- Carries the output shaft of a 14 Nm actuator and passes the gearing's reaction to a torque plate. z runs forward from its rear face.
- Bearings: two, 37 × 7 mm, at z 8.5 to 15.5 (500 N) and 22 to 29 (900 N), entering from the rear; a 1.5 mm bore snap ring behind them.
- Ring gear: 40.94 mm outside, seated at z 2.5, with four tongues 15.94 mm wide on the x and y axes, reaching z 5.3. Coaxial with the bearings.
- Output carrier: 32.5 mm, turning from z 2 to 8.
- Lip seal: 32 × 4 mm, front face at z 34.
- Torque plate: 3.42 mm thick, rear face at z 30.58, hole 35.06 mm across flats.
- M3 fixings at (±16.4, ±16.4): studs from the rear, plate screws from the front.
- Plastic housing round it: 41.7 mm wide inside at z 29, flat top 20.8 mm above the axis (+y), underside bowed to R71.8 and 23.2 mm below the axis at its deepest. Its 1.58 mm ledge starts at z 29, with a 39.5 mm square window. O-ring cord 1.2 mm.
- 2,000 a year.

Gears and bearings must share one axis, so the 41 mm ring socket and the bearing bore are turned in one chucking. Aluminium 6061-T6 keeps it light. The bore is 36.99 mm, a slight press, and the flange is warmed to take the bearings. They stop against a 30.5 mm throat, and the snap ring's groove lies behind them.

A cross of slots, 16 mm wide and 5.5 mm deep, takes the tongues. At 14 Nm each presses with about 195 N on 5 mm², or 39 MPa.

The outside is milled in three steps: a body that fills the housing with 0.1 mm play, a groove for the O-ring, and a 39.2 mm pad that stands through the ledge, so that the plate meets metal. In front, a 37 mm nose with four flats at 35 mm keys the plate. Round the seal that leaves 1.5 mm of wall.

M3 holes are tapped 8.5 mm deep from both ends.

The part in CadQuery (millimetres):

```python
"""Bearing flange."""

import math
import cadquery as cq

HALF = 24  # half the width at the cover seam
BELLY, BELLY_R = 26.4, 75  # bowed underside: depth below the axis, radius
BACK = 24
COVER_SEAM = 16
MID_SEAM = 53
FRONT = 133
COVER_DRAFT = 1
MID_DRAFT = 0.6
FRONT_DRAFT = 0.75
WALL = 1.8
LIP, GLAND_L = 1, 1.7
SPIGOT_OUT = 1.9
GLAND = SPIGOT_OUT - LIP
BREAK = 0.3
STAGES = {
    1: dict(face=4, carrier_t=3),
    2: dict(face=4, carrier_t=3),
    3: dict(face=6, carrier_t=4),
    4: dict(face=10, carrier_t=6),
}
GEARS_AT = 65
END_PLAY = 0.1
WASHER_T = 0.3
RING_D = 41
TONGUE_W = 16
BEARING_D = 37
CARRIER_GAP = 0.5
BEARING_GRIP = 0.01  # k5 on the shaft, M7 in the flange
TIE = 16.4
FLANGE_D, FLANGE_PLAY, FLANGE_R = 56.7, 0.1, 2.5  # its blank; its play in the front housing, and that room's corner
HORNS_AT, SOCKET_L, SLOT_L = 99, 2.5, 5.5
PAD_W = 39.2
NOSE_D, NOSE_AF, THROAT_D, SEAL_D, SEAL_W = 37, 35, 30.5, 32, 4
BORE_RING_D = 38.4
BORE_RING_T = 1.5
GROOVE_PLAY = 0.1
TAP_DEPTH, DRILL_DEPTH = 8.5, 10.5
PLATE_T = 3.42
LEDGE_T = 1.58
TIES = [(x, y) for x in (-TIE, TIE) for y in (-TIE, TIE)]
WASHER_AT, PLANET_AT, CARRIER_AT = {}, {}, {}
for n, stage in STAGES.items():
    WASHER_AT[n] = CARRIER_AT[n - 1] + STAGES[n - 1]["carrier_t"] if n > 1 else GEARS_AT
    PLANET_AT[n] = WASHER_AT[n] + WASHER_T + END_PLAY
    CARRIER_AT[n] = PLANET_AT[n] + stage["face"] + END_PLAY
PLATE_AT = FRONT - PLATE_T
LEDGE_AT = PLATE_AT - LEDGE_T
FLANGE_RING_AT = LEDGE_AT - GLAND_L / 2
SHAFT_AT = CARRIER_AT[4]
REAR_BEARING_AT = SHAFT_AT + STAGES[4]["carrier_t"] + CARRIER_GAP


def slope(degrees):
    return math.tan(math.radians(degrees))


def skin(station):
    """How far the draft has drawn the skin in from its widest section."""
    if station < COVER_SEAM:
        return (COVER_SEAM - station) * slope(COVER_DRAFT)
    return (min(station, MID_SEAM) - COVER_SEAM) * slope(MID_DRAFT) + max(station - MID_SEAM, 0) * slope(FRONT_DRAFT)


def outline(inset, top, radius, z):
    """The housing's section, extruded from z: flat flanks and top over a bowed underside."""
    half, bow = HALF - inset, BELLY_R - inset
    foot = BELLY_R - BELLY - math.sqrt(bow**2 - half**2)
    return (
        cq.Workplane("XY", origin=(0, 0, z))
        .moveTo(-half, foot)
        .lineTo(-half, top - inset)
        .lineTo(half, top - inset)
        .lineTo(half, foot)
        .threePointArc((0, inset - BELLY), (-half, foot))
        .close()
        .extrude(FLANGE_L)
        .edges("|Z")
        .fillet(radius)
    )


def bores(places, d, z0, z1):
    return cq.Workplane("XY", origin=(0, 0, z0)).pushPoints(places).circle(d / 2).extrude(z1 - z0)


def turned(profile):
    """Revolves a closed profile of (diameter, z) about Z."""
    return (
        cq.Workplane("XZ")
        .polyline([(d / 2, z) for d, z in profile])
        .close()
        .revolve(360, (0, 0, 0), (0, 1, 0))
    )


def flange_pad(z):
    """The flange's front face, extruded from z; its corners are struck about the screws."""
    return (
        cq.Workplane("XY", origin=(0, 0, z))
        .rect(PAD_W, PAD_W)
        .extrude(FLANGE_L)
        .edges("|Z")
        .fillet(PAD_W / 2 - TIE)
    )


FLANGE_L, FLANGE_BODY, FLANGE_SHOULDER = FRONT - HORNS_AT, PLATE_AT - HORNS_AT, LEDGE_AT - HORNS_AT
FLANGE_GROOVE = REAR_BEARING_AT - BORE_RING_T - GROOVE_PLAY - HORNS_AT
FLANGE_OUTSIDE = [(FLANGE_D - 2 * BREAK, 0), (FLANGE_D, BREAK), (FLANGE_D, FLANGE_BODY)]
FLANGE_NOSE = [(NOSE_D, FLANGE_BODY), (NOSE_D, FLANGE_L - 1), (NOSE_AF - 2 * BREAK, FLANGE_L)]
FLANGE_SEAL_SEAT = [(SEAL_D + 2 * BREAK, FLANGE_L), (SEAL_D, FLANGE_L - 0.6), (SEAL_D, FLANGE_L - SEAL_W), (THROAT_D, FLANGE_L - SEAL_W)]
FLANGE_BORE = [
    (THROAT_D, FLANGE_SHOULDER),
    (BEARING_D - BEARING_GRIP, FLANGE_SHOULDER),
    (BEARING_D - BEARING_GRIP, SOCKET_L + 0.5),
    (BEARING_D + 1, SOCKET_L),
    (RING_D, SOCKET_L),
    (RING_D, BREAK),
    (RING_D + 2 * BREAK, 0),
]


def flange_steps():
    """The flange's outlines, each with the height where it begins: body, O-ring gland, and the plate's pad."""
    gland_at = FLANGE_SHOULDER - GLAND_L
    body = outline(skin(LEDGE_AT) + WALL + FLANGE_PLAY, BACK, FLANGE_R - FLANGE_PLAY, 0)
    gland = outline(skin(FLANGE_RING_AT) + WALL + GLAND, BACK, FLANGE_R - GLAND, gland_at)
    return [(body, 0), (gland, gland_at), (flange_pad(FLANGE_SHOULDER), FLANGE_SHOULDER)]


def blind_m3(places, face, way):
    """Tapped M3 holes with the drill's run-out."""
    tapped = bores(places, 3, face, face + way * TAP_DEPTH)
    return tapped.union(bores(places, 2.5, face, face + way * DRILL_DEPTH))


flange = turned(FLANGE_OUTSIDE + FLANGE_NOSE + FLANGE_SEAL_SEAT + FLANGE_BORE)
groove_end = FLANGE_GROOVE + BORE_RING_T + GROOVE_PLAY
flange = flange.cut(bores([(0, 0)], BORE_RING_D, FLANGE_GROOVE, groove_end))
for section, z in flange_steps():
    waste = cq.Workplane("XY", origin=(0, 0, z)).circle(FLANGE_D).extrude(FLANGE_L).cut(section)
    flange = flange.cut(waste)

# Four flats on the nose key the torque plate
flats = (
    cq.Workplane("XY", origin=(0, 0, FLANGE_BODY))
    .circle(NOSE_D)
    .rect(NOSE_AF, NOSE_AF)
    .extrude(PLATE_T)
)
flange = flange.cut(flats)

slots = (
    cq.Workplane("XY")
    .box(FLANGE_D, TONGUE_W, SLOT_L, centered=(True, True, False))
    .union(cq.Workplane("XY").box(TONGUE_W, FLANGE_D, SLOT_L, centered=(True, True, False)))
)
flange = flange.cut(slots)
flange = flange.cut(blind_m3(TIES, 0, 1))
flange = flange.cut(blind_m3(TIES, FLANGE_BODY, -1))

result = flange
```
